The pilot's camera, 20 g on a 32 mm square board, needs an upright mount across a drone's nose, gripped without play between a floor 1.2 mm thick and a deck 1 mm thick that are screwed to 34 mm posts (±0.05 mm). Taking the nose's centre line and the mount's mid-plane as datum, each sheet has a slot 6.15 mm long and 1.15 mm wide at 11 mm either side, nothing may stand through the deck, and the posts, 5 mm across flats, are centred 13 mm either side and 4 mm ahead. The lens holder is for M12 lenses, with two M2 ears 20 mm apart that are screwed from the front; landings reach 28 g, and 3,000 mounts are needed a year.

The posts set the gap, so the mount's height is a fit. Between its tabs it is 34.1 mm high, 0.1 mm more than the posts, and the post screws spring both sheets onto it. The outer shoulders are 33.6 mm high, so only the middle lands touch. I rout the plate because of this fit.

It is 1 mm 7075-T6, to enter the 1.15 mm slots; 20 g at 28 g is only 5.5 N. Four tabs, 6 mm wide, stand 0.9 mm beyond the nominal gap at each end and stay below the deck's top face. Small chamfers lead them in, and 2 mm reliefs beside each tab keep cutter radii from holding the plate off its seat.

A 15 mm hole clears the lens holder. The ear holes lie one above the other: side by side, the posts would stand in front of their screws. The plate is 37 mm wide, enough to back the board.

The part in OpenSCAD (millimetres):

```openscad
// Camera plate. Stands across the nose, with two tabs in the bottom plate and two in the deck.
// Drawn lying flat about its centre: y points up in the drone, and z points ahead from the rear face at z = 0,
// so the mid-plane is at z = 0.5.

$fn = 96;

ARM_T = 3;
PLATE_T = 1;
TIP_R = 0.8;  // least outside corner
SHORT_POST_L = 30;
LONG_POST_L = SHORT_POST_L + PLATE_T + ARM_T;
CAMERA_W = 37;
// each land stands proud of the posts' ends, each outer shoulder short of them
LAND_GRIP = 0.05;
SHOULDER_GAP = 0.2;
TAB_X = 11;
TAB_W = 6;
TAB_L = 0.9;
TAB_LEAD = 0.2;
// beside each tab
RELIEF_W = 2;
RELIEF_DEPTH = 1.5;
LENS_HOLE = 15;
HOLDER_SPAN = 20;
HOLDER_HOLE = 2.2;

module rounded_rectangle(w, h, r) {
    offset(r = r)
        square([w - 2 * r, h - 2 * r], center = true);
}

// One strip makes the tabs at both ends.
module tab_strip() {
    l = LONG_POST_L + 2 * TAB_L;
    hull() {
        square([TAB_W, l - 2 * TAB_LEAD], center = true);
        square([TAB_W - 2 * TAB_LEAD, l], center = true);
    }
}

module relief() {
    hull()
        for (y = [-1, 1])
            translate([0, y * (RELIEF_DEPTH - RELIEF_W / 2)])
                circle(d = RELIEF_W);
}

module outline() {
    difference() {
        union() {
            rounded_rectangle(CAMERA_W, LONG_POST_L - 2 * SHOULDER_GAP, TIP_R);
            square([2 * TAB_X, LONG_POST_L + 2 * LAND_GRIP], center = true);
            for (x = [-TAB_X, TAB_X])
                translate([x, 0])
                    tab_strip();
        }
        for (x = [-TAB_X, TAB_X], side = [-1, 1], y = [-1, 1])
            translate([x + side * (TAB_W + RELIEF_W) / 2, y * LONG_POST_L / 2])
                relief();
    }
}

linear_extrude(height = PLATE_T)
    difference() {
        outline();
        circle(d = LENS_HOLE);
        for (y = [-1, 1])
            translate([0, y * HOLDER_SPAN / 2])
                circle(d = HOLDER_HOLE);
    }
```
